Beside a delivery drone's battery hang two upright cradle sides, whose feet reach below it. This part spans their feet and carries the payload.

Datum: the centre between the feet, on their underside; x across, y fore and aft.
- Feet: from x = 73 to 86 mm on either side, and at least 70 mm fore and aft.
- Each foot lets M3 screws pass up into threads at x = ±79, y = -57, 0 and 57 mm.
- Payload: up to 5 kg, fixed by four M3 screws that enter from below on a 45 mm square about the centre. Nobody can reach a nut from above.
- 7 mm are free above the feet's underside, below the battery's straps.
- A hard landing loads the payload with 3 g, or 147 N.
- Every gram comes off what the drone can lift.
- Outdoors. 2,000 a year.

The two feet and the payload's screws all lie in one plane, so a flat sheet does the job. 2,000 a year are laser-cut from 2 mm 5052-H32 without tooling, then anodised.

The plate measures 170 x 140 mm, within the feet's outer faces. Six 3.4 mm holes take the screws into the threads above. Four 4.25 mm holes on the 45 mm square are for self-clinching nuts, which are only 1.5 mm high and need no spanner. The nut's shank is up to 4.22 mm across, 0.02 mm too much for a 4.2 mm hole, so the holes' tolerance is +0.08 and -0.

Six windows and a 32 mm centre hole remove 38% of the sheet, about 49 g. The most stressed section is the middle line, where 60 mm of width is left. At 3 g it sees 73.5 N × 56.5 mm = 4.2 N m on 40 mm³, or 104 MPa, against a yield of about 190 MPa. The metal round the four nuts stays whole, at least 8 mm to the nearest window.

The model, in CadQuery:

```python
"""Payload plate. Its underside is on z = 0 here, so the feet's underside, the brief's datum, is at z = 2."""

import cadquery as cq

SIDES = (1, -1)
FLOOR_Z = 410
CRADLE_OUT = [(86, 292), (87, 315), (81, 339), (81, 364), (75, 381), (61, 404), (61, FLOOR_Z)]
CRADLE_HALF = 70
RAIL_SCREW_X = 79
RAIL_SCREW_YS = (-57, 0, 57)
PLATE_T, PAYLOAD_PITCH, CLINCH_HOLE_D = 2, 45, 4.25  # four M3 nuts take a gimbal or a drop hook
PAYLOAD_HOLES = [(x * PAYLOAD_PITCH / 2, y * PAYLOAD_PITCH / 2) for x in SIDES for y in SIDES]

plate = (
    cq.Workplane("XY")
    .rect(2 * CRADLE_OUT[0][0] - 2, 2 * CRADLE_HALF)
    .extrude(PLATE_T)
    .edges("|Z")
    .fillet(4)
    .faces(">Z")
    .workplane(origin=(0, 0, 0))
    .hole(2 * 16)
    .pushPoints([(side * RAIL_SCREW_X, y) for side in SIDES for y in RAIL_SCREW_YS])
    .hole(2 * 1.7)
    .pushPoints(PAYLOAD_HOLES)  # for self-clinching nuts
    .hole(CLINCH_HOLE_D)
)

side_windows = (
    cq.Workplane("XY").rarray(100, 58, 2, 2).rect(34, 46).extrude(PLATE_T).edges("|Z").fillet(6)
)
end_windows = (
    cq.Workplane("XY").rarray(1, 92, 1, 2).rect(46, 24).extrude(PLATE_T).edges("|Z").fillet(6)
)

result = plate.cut(side_windows).cut(end_windows)
```
